This is the inner half of a small gearmotor housing for a classroom robot car; 8,000 are needed a year. Measure from the wheel axle at the seam, x toward the motor and z outward, so this half lies below z = 0 and the car's centre plane is at z = −24.6 mm. It carries a 5.4 mm plastic shaft whose 7.4 mm collar faces it at z = −7, and a fixed 2 mm steel pin at x = 11.25 that ends at z = −8.4, with a gear's back running at z = −5.2. It beds half of a motor, 20 mm round with flats 15 mm apart facing ±z, front face at x = 25.8, with a nose 6 mm round that stands 1.6 mm out of that face. A gear of 9.3 mm radius turns round the axle, two M3 screws pass at x = 20, y = ±8.75, two 2.2 mm tapping screws come through the other half at x = 22.9, y = ±5.4 and reach z = −6.6, and a strap hooks on through a 5 mm wide window from x = 31.9 to 36.7. A hand on the car puts 46 N on the shaft's bearing.

The housing has to hold a shaft, a pin and a motor in line, and everything can be reached from the seam. That suits an ABS moulding from a two-part tool, with 1° of draft and no slides.

- Walls are 1.3 mm, which leaves 0.65 mm round the 9.3 mm gear. Round the motor they are 1.15 mm thick. The floor is 1.5 mm.
- A boss lengthens the shaft's bore to 2.3 mm, so 46 N gives 46/(5.4 × 2.3) = 3.7 MPa.
- The pin is pressed 3.1 mm deep into a 1.97 mm bore. Its boss stops at z = −5.3 and leaves the gear 0.1 mm.
- The motor's bed has 0.1 mm of play, and its flats stop the can from turning.
- A ramped lug, 0.8 mm high, catches the strap.
- Two 1.5 mm dowels locate the other half, and two 1.8 mm pilot holes take the closing screws.

A drilled tab, 5 x 5 mm, stands on the front end.

The model, in FreeCAD:

```python
"""Gearbox base."""

import math
import FreeCAD as App
import Part
from FreeCAD import Vector

M3_HOLE = 3.3
BOX_FRONT, BOX_REAR, BOX_HALF, BOX_FACE, BOX_R = -11.25, 25.8, 11.25, 9.4, 4.5
BOX_WALL, BOX_FLOOR = 1.3, 7.9
CRADLE_END, CRADLE_FLAT = 37.8, 8.7
LUG_X, LUG_L, LUG_W, LUG_H = 32.2, 3, 4.4, 0.8
MOUNT_X, MOUNT_Y = 20, 8.75
TAB_L, TAB_W, TAB_T, TAB_HOLE = 5, 5, 2.6, 2.8
BOX_SCREW_X = 22.9
BOX_SCREW_Y = 5.4
DOWEL_XY, DOWEL_D = 8.2, 1.5
SHAFT_D = 5.4
PIN_D = 2
PIN_Z = -8.4
RUN = 0.1
MODULE = 0.5
PINION = 9
SECOND = 36
PIN_X = MODULE * (PINION + SECOND) / 2
CROWN_Z = (-5.2, -3.05, -2, 1.3)  # back, tooth root, tooth tip, end of its pinion
MOTOR_D = 20
MOTOR_FLAT = 15
NOSE_D = 6
NOSE_L = 1.6
DRAFT = 1
SIDES = (-1, 1)
ORIGIN = Vector(0, 0, 0)
X_AXIS = Vector(1, 0, 0)
Z_AXIS = Vector(0, 0, 1)


def frustum(low, high, height):
    """A block from the rectangle low (x0, x1, y0, y1) at z = 0 to the rectangle high."""
    x0, x1, y0, y1 = low
    u0, u1, v0, v1 = high
    wedge = Part.makeWedge(x0, 0, -y1, -v1, u0, x1, height, -y0, -v0, u1)
    return wedge.rotated(ORIGIN, X_AXIS, 90)


def span(x0, x1, y0, y1, height, draft):
    """A block on z = 0 whose four sides lean inward by the draft."""
    y0, y1 = min(y0, y1), max(y0, y1)
    t = height * math.tan(math.radians(draft))
    return frustum((x0, x1, y0, y1), (x0 + t, x1 - t, y0 + t, y1 - t), height)


def rounded(front, rear, half, radius, height):
    """A drafted block on z = 0 with its two front corners rounded."""
    t = height * math.tan(math.radians(DRAFT))
    x, y = front + radius, half - radius
    middle = frustum((front, rear, -y, y), (front + t, rear - t, -y, y), height)
    wide = frustum((x, rear, -half, half), (x, rear - t, t - half, half - t), height)
    corners = []
    for s, angle in ((1, 90), (-1, 180)):
        center = Vector(x, s * y, 0)
        corner = Part.makeCone(radius, radius - t, height, center, Z_AXIS, 90)
        corners.append(corner.rotated(center, Z_AXIS, angle))
    return middle.multiFuse([wide] + corners).removeSplitter()


def post(diameter, z0, z1, draft=0.0, x=0, y=0):
    """A round post of that diameter at z0, which narrows toward z1 by the draft."""
    height = abs(z1 - z0)
    foot = Vector(x, y, z0)
    direction = Vector(0, 0, 1 if z1 > z0 else -1)
    if draft == 0:
        return Part.makeCylinder(diameter / 2, height, foot, direction)
    end = diameter / 2 - height * math.tan(math.radians(draft))
    return Part.makeCone(diameter / 2, end, height, foot, direction)


def flatted(diameter, across, x0, x1):
    """A round bar along the motor, with flats below and above."""
    bar = Part.makeCylinder(diameter / 2, x1 - x0, Vector(x0, 0, 0), X_AXIS)
    return bar.common(Part.makeBox(x1 - x0, 2 * diameter, across, Vector(x0, -diameter, -across / 2)))


INNER_COLLAR = (-7, -5.9)


def motor_room():
    """The bed of the can and of its nose in a shell that lies above z = 0."""
    room = flatted(MOTOR_D + RUN, MOTOR_FLAT + RUN, BOX_REAR - 1, CRADLE_END + 1)
    room = room.common(span(BOX_REAR - 0.15, CRADLE_END + 2, -15, 15, BOX_FACE, DRAFT))
    nose = Part.makeCylinder((NOSE_D + RUN) / 2, 3, Vector(BOX_REAR - NOSE_L - 0.1, 0, 0), X_AXIS)
    return room.fuse(nose)


def gearbox_shell(screw_boss):
    """What base and cover share, from the seam at z = 0 upward."""
    shell = rounded(BOX_FRONT, BOX_REAR, BOX_HALF, BOX_R, BOX_FACE)
    rim = [
        e for e in shell.Edges
        if e.BoundBox.ZMin > BOX_FACE - 0.01 and e.CenterOfMass.x < BOX_REAR - 1
    ]
    shell = shell.makeFillet(0.6, rim)

    cradle = flatted(2 * BOX_HALF - 0.1, 2 * CRADLE_FLAT, BOX_REAR - 1.5, CRADLE_END)
    cradle = cradle.common(span(0, CRADLE_END, -15, 15, BOX_FACE, DRAFT))

    # the strap's lug, with its ramp
    y = -LUG_W / 2
    lug = Part.Face(Part.makePolygon([
        Vector(LUG_X, y, CRADLE_FLAT),
        Vector(LUG_X + LUG_L, y, CRADLE_FLAT),
        Vector(LUG_X + 1.2, y, CRADLE_FLAT + LUG_H),
        Vector(LUG_X, y, CRADLE_FLAT + LUG_H),
        Vector(LUG_X, y, CRADLE_FLAT),
    ])).extrude(Vector(0, LUG_W, 0))
    shell = shell.fuse(cradle).fuse(lug).removeSplitter()

    cavity = rounded(BOX_FRONT + BOX_WALL, BOX_REAR - 1.5, BOX_HALF - BOX_WALL, BOX_R - BOX_WALL, BOX_FLOOR)
    for x, y, diameter in ((MOUNT_X, MOUNT_Y, 5.4), (BOX_SCREW_X, BOX_SCREW_Y, screw_boss), (-DOWEL_XY, DOWEL_XY, 3.6)):
        for s in SIDES:
            cavity = cavity.cut(post(diameter, 0, BOX_FLOOR, -DRAFT, x, s * y))
    for s in SIDES:
        cavity = cavity.cut(span(MOUNT_X + 0.5, BOX_REAR, s * (BOX_SCREW_Y + 0.5), s * BOX_HALF, BOX_FLOOR, -DRAFT))
        cavity = cavity.cut(span(BOX_SCREW_X, BOX_REAR, s * (BOX_SCREW_Y - 1.5), s * BOX_HALF, BOX_FLOOR, -DRAFT))
    shell = shell.cut(cavity.removeSplitter())

    shell = shell.cut(motor_room())
    for s in SIDES:
        shell = shell.cut(post(M3_HOLE, 0, BOX_FACE, 0.5, MOUNT_X, s * MOUNT_Y))
    return shell.removeSplitter()


base = gearbox_shell(4.6).rotated(ORIGIN, X_AXIS, 180)
base = base.fuse(post(8.4, -BOX_FLOOR, INNER_COLLAR[0] - RUN, 10))
base = base.cut(post(SHAFT_D + RUN, -BOX_FACE, INNER_COLLAR[0]))

# the TT gearmotor's end tab, unused here
tab = rounded(BOX_FRONT - TAB_L, BOX_FRONT + 0.6, TAB_W / 2, 0.5, TAB_T)
tab = tab.cut(post(TAB_HOLE, 0, TAB_T, -DRAFT, BOX_FRONT - TAB_L / 2))
base = base.fuse(tab.rotated(ORIGIN, X_AXIS, 180)).removeSplitter()

base = base.fuse(post(4.8, -BOX_FLOOR, CROWN_Z[0] - RUN, 2, PIN_X))
base = base.cut(post(PIN_D - 0.03, PIN_Z, CROWN_Z[0], 0, PIN_X))  # the cover shuts the pin in
for s in SIDES:
    base = base.cut(post(1.8, 0, -7.5, 0.5, BOX_SCREW_X, s * BOX_SCREW_Y))
for s in SIDES:
    x, y = -DOWEL_XY, s * DOWEL_XY
    dowel = Part.makeCone(DOWEL_D / 2, DOWEL_D / 2 - 0.04, 1.7, Vector(x, y, 0))
    tip = Part.makeCone(DOWEL_D / 2 - 0.04, 0.45, 0.3, Vector(x, y, 1.7))
    base = base.fuse(dowel.fuse(tip))

result = base.removeSplitter()
Part.show(result)
```
